On each side of a dispensing head, a bracket can take the neck of a larger glue barrel and is the footing for two upright rods. The datum is midway between the rods, at their lower ends; x points away from the head and y to the rear.

- Rods: 8 mm thick, 15 mm ahead of and behind the datum, with M4 threads in their lower ends.
- Head: its side face is at x = -29, from y = 22 rearwards. The head's front plate has its edge at x = -29 too, from y = 12 to 22, and is slid in from the front when both brackets are already on. M4 screws come out through the side face at y = 32 and 46, 4 mm below the datum.
- A slide moves up and down just inside x = -32, further forward.
- Barrel: axis at x = 45, y = 0; neck up to 13 mm; 0.5 kg when full.
- One design must fit left and right.
- 400 a year. Glue drips on it and is wiped off.

The load is small but sits 74 mm out from the head. A full barrel weighs 5 N, and with the screws 4 mm above the lower edge it pulls them with 5 x 74 / 4, about 92 N for the pair. Two M4 screws carry that easily, so an 8 mm plate is enough. It also leaves metal round an M4 thread in its edge.

I mill it from 6061 and anodise it, which stands up to wiping. The body is 38 x 78 mm. It reaches back to y = 54 to meet the head. A straight inner edge would have no gap to the head's front plate: one only 0.1 mm too wide would jam between the two brackets or hold them off the head. So the edge is set back 1 mm, to x = -28, as far as y = 22, and runs out to the seat by y = 25 in a 4.5 mm radius that the cutter leaves. It keeps 4 mm from the slide. Two 4.5 mm holes let screws rise into the rods.

A 28 mm wide arm ends in a 14 mm eye with 7 mm of metal round it; 4.5 mm fillets ease the arm's root. The edge threads lie at mid-thickness, so the plate turned over fits the other side.

The model, in OpenSCAD:

```openscad
// Lower barrel holder. About the point between two rods, at half the plate's thickness: z = 0 is 4 mm below the brief's datum, as the rods stand on the top face. The eye takes the neck of a glue barrel.

$fn = 96;
eps = 0.01;

// M4
SIZE = 4;
PITCH = 0.7;
CORE = 3.3;
CLEAR = 4.5;

HEAD_HALF = 48;

ROD_X = 77;
ROD_YS = [-63, -33];
ROD_BOSS = 9;

BARREL_HOLDER_X = 122;
BARREL_HOLDER_SCREWS = [-16, -2];
BARREL_HOLDER_ROOT = 6;
radius = 14;
eye = 14;
thick = 8;

// keeps the inner edge off the head's front plate: full depth to y = 22, run out by y = 25
RELIEF_DEEP = 1;
RELIEF_END = 26.5;
RELIEF_CORNER = 4.5;

ROD_Y = (ROD_YS[0] + ROD_YS[1]) / 2;
ROD_HALF = (ROD_YS[1] - ROD_YS[0]) / 2;
BARREL_X = BARREL_HOLDER_X - ROD_X;

xs = [HEAD_HALF - ROD_X, ROD_BOSS];
ys = [-ROD_HALF - ROD_BOSS, BARREL_HOLDER_ROOT - ROD_Y];
plate_fillet = 3;
arm_fillet = 4.5;

function arc(centre, r, from, to, steps = 24) =
    [for (i = [0:steps])
        let (a = from + (to - from) * i / steps)
        centre + r * [cos(a), sin(a)]];

module plate() {
    r = plate_fillet;
    edge = xs[0] + RELIEF_DEEP;
    polygon(concat(
        arc([edge + r, ys[0] + r], r, 180, 270),
        arc([xs[1] - r, ys[0] + r], r, 270, 360),
        arc([xs[1] - r, ys[1] - r], r, 0, 90),
        arc([xs[0] + r, ys[1] - r], r, 90, 180),
        // run-out of the relief
        arc([edge - RELIEF_CORNER, RELIEF_END - RELIEF_CORNER], RELIEF_CORNER,
            acos((RELIEF_CORNER - RELIEF_DEEP) / RELIEF_CORNER), 0)
    ));
}

module arm() {
    translate([0, -radius]) square([BARREL_X, 2 * radius]);
    translate([BARREL_X, 0]) circle(radius);

    // inner corners between arm and plate
    for (side = [0, 1])
        mirror([0, side])
            translate([ROD_BOSS, radius])
                difference() {
                    translate([-eps, -eps]) square(arm_fillet + eps);
                    translate([arm_fillet, arm_fillet]) circle(arm_fillet);
                }
}

module plan() {
    difference() {
        union() {
            plate();
            arm();
        }
        translate([BARREL_X, 0]) circle(d = eye);
    }
}

// Blind thread along +x; the tap drill goes three pitches deeper.
module tapped(depth) {
    rotate([0, 90, 0]) {
        translate([0, 0, -eps]) cylinder(d = SIZE, h = depth + eps);
        translate([0, 0, -eps]) cylinder(d = CORE, h = depth + 3 * PITCH + eps);
    }
}

difference() {
    linear_extrude(height = thick, center = true) plan();

    for (y = [-ROD_HALF, ROD_HALF])
        translate([0, y, 0])
            cylinder(d = CLEAR, h = thick + 2 * eps, center = true);

    for (y = BARREL_HOLDER_SCREWS)
        translate([xs[0], y - ROD_Y, 0]) tapped(9);
}
```
